Lower half of a drone's slide-in battery case. Datum: x = 0 at the nose that enters first, z = 0 at the case's underside; mm.

- The upper half is welded on at z = 6.1. Together they are 33 wide.
- Holds a soft cell, 52 x 30 x 9, centred at x = 33.7, and a socket at the nose, 6 x 10 x 5, centred at z = 6.1. The socket's flange is 13 wide and 1.2 thick, 1 behind the nose.
- Slides through a door 33.4 wide whose lower corners are cut off by 2.2 at 45°, so that it can't enter upside down.
- The drone has a fixed catch at x = 76.4, 10 wide; its top is 0.1 under the case. The case must lock there and let go under a thumb, with less than 10 N.
- The drone's tail wall ends near x = 80 at the case's underside and 86 at its top; it is bowed, and beside the door it ends by x = 81. The case may stand out to x = 95, for the fingers.
- Wanted: 100,000 a year.

The lock costs nothing extra if it is part of the floor. Behind the cell, which ends at x = 59.7, two slots and an end gap free a tongue 25 mm long, 10 wide and 1.8 thick. A 1.1 mm barb on it stands 0.2 mm ahead of the catch and overlaps it by 1 mm. With a rigid root, 7 N at the pad would lift the barb clear, at about 30 MPa. The 0.9 mm floor behind the root gives way too, so I expect nearer 4 N; that needs a test.

The case ends at x = 91.2, outside the tail. Three ribs under the thumb grow toward the end, and the last one draws the pack out; short ribs on the sides help the fingers.

I mould it in ABS, which welds well to a lid of the same. An ultrasonic weld, the usual one for such numbers, needs a ridge that melts first; a flat rim would melt unevenly and hold badly. So a ridge 0.3 mm high and 0.6 mm wide runs along the middle of the 0.9 mm rim, and melts to a film of about 0.1 mm. It is left out for 14 mm at the socket, so that no melt reaches the flange, and for 2 mm at each rounded corner of the tail. The lower edges are cut off by 2.2 mm to match the door, and the nose is chamfered. Inside, tongues centre the lid, and ribs trap the socket's flange. The window round the socket is 10.2 x 5.2 mm, 0.1 mm more on each side than the socket: at 10 x 5 mm, a socket slightly off size would jam or hold the seam open. A rib carries the socket at its height, so its play in height lies above it. Half of the window is in the lid, and I ask the lid's designer to make that half 10.2 mm wide and 2.6 mm high.

CAD program (CadQuery, mm):

```python
"""Pack base. The brief's datum, x = 0 and z = 0, lies here at x = -9.2 and z = 12.5."""

import math
import cadquery as cq

THIN = 1.0
SKIN = 0.9
CORNER_R, ROOT_R = 0.5, 0.4  # inside corners between walls, and the roots of ribs and bosses
DRAFT = 0.7
PLAY = 0.1  # between mouldings that seat in each other
PACK_X, PACK_CORNER_X, PACK_W, PACK_Z = (-9.2, 82), 77.5, 33, (12.5, 18.6)  # its end stands out of the tail, to be gripped
PACK_KEY = 2.2  # the pack's lower edges and the door's lower corners are cut off, so that it can't enter upside down
PACK_NOSE = (2, 1.5)  # chamfers that lead it in: at the sides, and above and below
PACK_GRIP_X, PACK_GRIP_H = (72.6, 74.4, 76.2), 0.6  # ribs on its sides
CELL, CELL_X = (52, 30, 9), 24.5
LATCH_X = (54, 79)
LATCH_W = 10
LATCH_T = 1.8
LATCH_SLOT = 1
BARB_X = 67
BARB_H = 1.1
LATCH_PAD = [(74, 1.8), (76.2, 2.4), (78.4, 3.6)]  # x and height of the ribs under the thumb; the last one draws the pack out
CONTACT = (6, 10, 5)
SOCKET_FLANGE = (SKIN + PLAY, 1.2, 13)  # trapped between the pack's wall and four ribs: distance from its face, thickness, width
WELD_RIDGE = (0.6, 0.3, 43)  # on the rim, for the ultrasonic weld: width, height, and lean of its flanks, which leaves a narrow crest


def slope(degrees):
    return math.tan(math.radians(degrees))


def block(x0, x1, y0, y1, z0, z1, draft=0.0):
    """A pad or pocket with that outline at z0, which narrows toward z1 by its draft."""
    length, width, by = abs(x1 - x0), abs(y1 - y0), abs(z1 - z0) * slope(draft)
    return (
        cq.Workplane("XY", origin=((x0 + x1) / 2, (y0 + y1) / 2, z0))
        .rect(length, width)
        .workplane(offset=z1 - z0)
        .rect(length - 2 * by, width - 2 * by)
        .loft(ruled=True)
    )


def slab(profile, y0, y1):
    """An (x, z) outline drawn across from y0 to y1."""
    return cq.Workplane("XZ", origin=(0, y0, 0)).polyline(profile).close().extrude(y0 - y1)


def bar(profile, x0, x1):
    """A (y, z) outline drawn along from x0 to x1."""
    return cq.Workplane("YZ", origin=(x0, 0, 0)).polyline(profile).close().extrude(x1 - x0)


def pack_form(z0, z1, inset=0.0, draft=DRAFT):
    """From the pack's seam to its floor or roof; the nose's corners are cut off, and the rear end is bowed like the tail."""
    form = cq.Workplane("XY", origin=(0, 0, z0))
    for step, more in ((0, inset), (z1 - z0, inset + abs(z1 - z0) * slope(draft))):
        w, front, corner = PACK_W / 2 - more, PACK_X[0] + more, PACK_NOSE[0] - more * (2 - math.sqrt(2))
        rear = PACK_CORNER_X - more * 0.7
        form = (
            form.workplane(offset=step)
            .moveTo(rear, -w)
            .threePointArc((PACK_X[1] - more, 0), (rear, w))
            .lineTo(front + corner, w)
            .lineTo(front, w - corner)
            .lineTo(front, corner - w)
            .lineTo(front + corner, -w)
            .close()
        )
    return form.loft(ruled=True).cut(pack_bevels(inset))


def pack_bevels(inset=0.0):
    """What the key takes off the pack's lower edges, and the lead-in off its nose."""
    floor, front, w = PACK_Z[0], PACK_X[0], PACK_W / 2
    key, nose = (size + inset * math.sqrt(2) for size in (PACK_KEY, PACK_NOSE[1]))
    bevels = slab([(front - 1, floor + nose + 1), (front + nose + 1, floor - 1), (front - 1, floor - 1)], -w - 1, w + 1)
    for s in (-1, 1):
        bevels = bevels.union(
            bar([(s * (w - key - 1), floor - 1), (s * (w + 1), floor + key + 1), (s * (w + 1), floor - 1)], front - 1, PACK_X[1])
        )
    return bevels


def contact_window():
    """Round the socket, with play on each side."""
    _, w, h = (size + 2 * PLAY for size in CONTACT)
    return block(PACK_X[0] - 1, PACK_X[0] + 2, -w / 2, w / 2, PACK_Z[1] - h / 2, PACK_Z[1] + h / 2)


def pack_ribs():
    """Two ribs behind the socket's flange, and the ribs that the fingers grip."""
    (floor, seam), (start, thick, _) = PACK_Z, SOCKET_FLANGE
    back, w = PACK_X[0] + start + thick + 0.05, CONTACT[1] / 2
    stops = [block(back, back + 4.5, s * (w + 0.3), s * (w + 1.4), seam - 0.8, floor + SKIN / 2, -0.55) for s in (-1, 1)]
    grips = [
        block(x - 0.5, x + 0.5, s * (PACK_W / 2 - 0.6), s * (PACK_W / 2 + PACK_GRIP_H), seam, seam - 3.4, DRAFT)
        for x in PACK_GRIP_X
        for s in (-1, 1)
    ]
    return stops + grips


def pack_shell():
    """The lower half, with the same wall round its corners."""
    floor, seam = PACK_Z
    outside, room = (
        pack_form(seam, floor + inset, inset).edges("not >Z").fillet(CORNER_R + SKIN - inset) for inset in (0, SKIN)
    )
    return outside.cut(room).cut(contact_window())


(floor, seam), (root, tip), w = PACK_Z, LATCH_X, LATCH_W / 2
base = pack_shell()

inside = []
for x0, x1 in (
    (PACK_X[0] + PACK_NOSE[0] + THIN, CELL_X - CELL[0] / 2 - 0.5),
    (CELL_X + CELL[0] / 2 + 0.5, CELL_X + CELL[0] / 2 + 8),
):  # tongues that locate the lid and the cell
    for s in (-1, 1):
        y = s * (PACK_W / 2 - SKIN)
        inside.append(block(x0, x1, y - s * 1.05, y - s * 0.07, seam + 1.5, floor + 0.5, -0.55))
        inside.append(block(x0 - 0.5, x1 - 0.1, y - s * 0.5, y + s * 0.4, seam, floor + 0.5))
inside.append(
    block(PACK_X[0] + 0.5, PACK_X[0] + CONTACT[0] - 0.5, -0.5, 0.5, seam - CONTACT[2] / 2, floor + 0.5, -DRAFT)
)  # carries the socket
for rib in inside:
    base = base.union(rib.cut(pack_bevels(SKIN / 2)))
for rib in pack_ribs():
    base = base.union(rib)

# The latch: a tongue cut out of the floor, with a barb and a ribbed thumb pad.
gap = block(root, tip + LATCH_SLOT, -w - LATCH_SLOT, w + LATCH_SLOT, floor - 1, floor + LATCH_T).cut(
    block(root - 1, tip, -w, w, floor - 2, seam)
)
base = (
    base.cut(gap)
    .union(slab([(root - 3, floor + SKIN), (root - 1, floor + LATCH_T), (tip, floor + LATCH_T), (tip, floor + SKIN)], -w, w))
    .union(
        slab(
            [(BARB_X - 3.5, floor), (BARB_X - 0.5, floor - BARB_H), (BARB_X, floor - BARB_H), (BARB_X, floor)],
            -w + 0.5,
            w - 0.5,
        )
    )
)
for x, height in LATCH_PAD:
    base = base.union(block(x - 0.6, x + 0.6, -w + 0.5, w - 0.5, floor, floor - height, 1.5))
base = (
    base.edges()
    .filter(lambda e: abs(e.Center().z - floor) < 0.01 and e.Length() > w and BARB_X + 1 < e.Center().x < tip - 1)
    .fillet(ROOT_R)
)

# The ridge that melts first in the weld. It leaves out the socket's flange, which melt could jam, and the tail's rounded corners.
ridge_w, ridge_h, lean = WELD_RIDGE
margin, beside = (SKIN - ridge_w) / 2, SOCKET_FLANGE[2] / 2 + 0.5
ridge = pack_form(seam, seam + ridge_h, margin, lean).cut(pack_form(seam, seam + ridge_h, SKIN - margin, -lean))
for s in (-1, 1):
    ridge = ridge.cut(block(PACK_CORNER_X - 1, PACK_X[1], s * (PACK_W / 2 - 1.5), s * (PACK_W / 2 + 1), seam - 1, seam + 1))
ridge = ridge.cut(block(PACK_X[0] - 1, PACK_X[0] + 2, -beside, beside, seam - 1, seam + 1))

result = base.union(ridge)
```
